A robot's base has a round seat in its nose for an optional pin that narrows the turning range. Most robots leave without the pin, and the seat must then be closed.

- Datum: the seat's upright axis, at the nose's flat top.
- The seat is 40 mm across, 42 at its chamfered mouth, and 30 mm deep. An M12 thread, 20 mm long, starts at its floor on the same axis.
- The base's cone rises 38 mm behind the axis. The nose ends 65 mm ahead of it and 75 mm to each side.
- A dog on the turning part passes 84 mm above the nose. Cap and fastener must stay clear of it.
- There is no working load. It must keep dust and swarf out, survive a knock, and come off with a hand tool.
- Dry factory hall; 400 a year.

The cap only has to cover a hole and stay put, so it is a plain disc turned from C45 bar and zinc-plated against rust.

- Diameter 70 mm: it overlaps the 42 mm mouth by 14 mm all round, and still clears the cone by 3 mm.
- Thickness 14 mm: an M12 x 60 screw passes 14 mm of cap and 30 mm of seat, which leaves 16 mm in the thread.
- The bore is 13.5 mm, the normal clearance for M12. The screw also centres the cap, so it needs no spigot.
- With its 12 mm head the screw ends 26 mm above the nose, 58 mm below the dog.
- The top edge has a 3 mm chamfer, so a knock meets no sharp corner. The lower edge has 0.5 mm.

Every face is round or flat, so a lathe makes the whole piece.

CAD program (build123d, mm):

```python
"""Stop cap."""

import math
from typing import NamedTuple
from build123d import *

FORE = (1, 0, 0)
FAR = (0, 1, 0)


class Bore(NamedTuple):
    """A milled round recess with a flat floor and a lead-in; rough is the hole that is there before."""
    out: tuple
    at: tuple
    d: float
    depth: float
    rough: float = 0
    lead: float = 1


class DowelSlot(NamedTuple):
    """The milled seat of a second dowel of diameter d. It points at the first dowel, so it clocks the piece and leaves their distance free."""
    out: tuple
    first: tuple
    at: tuple
    d: float
    depth: float


class Facing(NamedTuple):
    """A machined flat: round (d) or oblong (w, h); hole is what is open in its middle."""
    out: tuple
    at: tuple
    size: tuple
    hole: float = 0


STOCK = 3  # machining stock on castings
LEAD = 0.5  # lead-in chamfer
PITCH = {3: 0.5, 4: 0.7, 5: 0.8, 6: 1, 8: 1.25, 10: 1.5, 12: 1.75, 16: 2, 20: 2.5}  # ISO 261 coarse
CLEAR = {3: 3.4, 4: 4.5, 5: 5.5, 6: 6.6, 8: 9, 10: 11, 12: 13.5, 16: 17.5, 20: 24}  # ISO 273
SLOT_PLAY, SLOT_TRAVEL = 0.02, 2  # what a dowel's slot is wider and longer than the dowel
STOP_CAP_T = 14
STOP_CAP = [(CLEAR[12] / 2, 0), (35, 0, LEAD), (35, STOP_CAP_T, 3), (CLEAR[12] / 2, STOP_CAP_T)]


def end(x):
    return Plane.YZ.offset(x)


def facing(out, at):
    """The plane at a point whose z points out of the metal."""
    return Plane(at, FAR if abs(out[0]) == 1 else FORE, out)


def outline(points, chamfered=False):
    """A face through corners (u, v) or (u, v, size): the size rounds the corner, or chamfers it."""
    corners = [Vector(p[0], p[1]) for p in points]
    spans = []
    for k, p in enumerate(points):
        here = corners[k]
        back, onward = (corners[k - 1] - here).normalized(), (corners[(k + 1) % len(points)] - here).normalized()
        half = math.radians(back.get_angle(onward)) / 2
        size = p[2] if len(p) > 2 else 0
        reach = size if chamfered else size / math.tan(half)
        crown = here + (back + onward).normalized() * (size / math.sin(half) - size) if size else here
        spans.append((here + back * reach, crown, here + onward * reach))
    edges = []
    for k, (first, crown, last) in enumerate(spans):
        if first != last:
            edges.append(Edge.make_line(first, last) if chamfered else Edge.make_three_point_arc(first, crown, last))
        edges.append(Edge.make_line(last, spans[(k + 1) % len(spans)][0]))
    face = Face(Wire(edges))
    return face if face.normal_at().Z > 0 else -face


def turned(profile):
    """The half section (r, z, chamfer) of a turned piece, to be revolved about Z."""
    return Plane.XZ * outline(profile, chamfered=True)


def core_diameter(holes):
    """The drill for a hole: d less the pitch if it is tapped."""
    return round((holes.d - (holes.pitch or PITCH[holes.d])) * 20 + 0.01) / 20 if holes.thread else holes.d


def cutters(cut):
    """The metal that a machining feature takes away."""
    if isinstance(cut, Facing):
        place = facing(cut.out, cut.at)
        if len(cut.size) == 1:
            return [Solid.make_cylinder(cut.size[0] / 2, 2 * STOCK, place)]
        return [Solid.make_box(*cut.size, 2 * STOCK, place.shift_origin(place.from_local_coords((-cut.size[0] / 2, -cut.size[1] / 2, 0))))]
    if isinstance(cut, DowelSlot):
        with BuildSketch(Plane(cut.at, Vector(cut.first) - Vector(cut.at), cut.out), mode=Mode.PRIVATE) as slot:
            SlotCenterToCenter(SLOT_TRAVEL, cut.d + SLOT_PLAY)
        return [Solid.extrude(slot.sketch.face(), -cut.depth * Vector(cut.out))]
    r = cut.d / 2
    if isinstance(cut, Bore):
        mouth = [(r, -cut.lead), (r + cut.lead, 0), (r + cut.lead, 0.5)] if cut.lead else [(r, 0.5)]
        profile, places = [(0, -cut.depth), (r, -cut.depth), *mouth, (0, 0.5)], [cut.at]
    else:
        core = core_diameter(cut) / 2
        point = core / math.tan(math.radians(cut.point / 2)) if 2 * core <= 25 else 0  # larger drills are flat
        profile = [(0, -cut.depth - point), (core, -cut.depth)] + ([(core, -cut.thread), (r, -cut.thread)] if cut.thread and cut.thread < cut.depth else [(r, -cut.depth)] * bool(cut.thread))
        profile += [(r, -cut.sink[1]), (cut.sink[0] / 2, -cut.sink[1]), (cut.sink[0] / 2, 6), (0, 6)] if cut.sink else [(r, 0.5), (0, 0.5)]
        places = cut.at
    tool = Solid.revolve(turned(profile), 360, Axis.Z)
    return [facing(cut.out, at).location * tool for at in places]


def machine(cuts):
    """Cuts faces, bores and holes into the part that is being built."""
    for cut in cuts:
        add(cutters(cut), mode=Mode.SUBTRACT)


def shaft_keyways(keyways):
    """Slots with round ends, sunk into a shaft from +x."""
    with BuildPart() as slots:
        for way in keyways:
            with BuildSketch(end(way.d / 2 - way.key[3])):
                with Locations((0, way.z)):
                    SlotOverall(way.key[2], way.key[0], rotation=90)
            extrude(amount=way.key[1])
    return slots.part


profile = STOP_CAP
cuts = ()
keyways = ()

with BuildPart() as piece:
    revolve(turned(profile), Axis.Z)
    machine(cuts)
    if keyways:
        add(shaft_keyways(keyways), mode=Mode.SUBTRACT)

result = piece.part
```
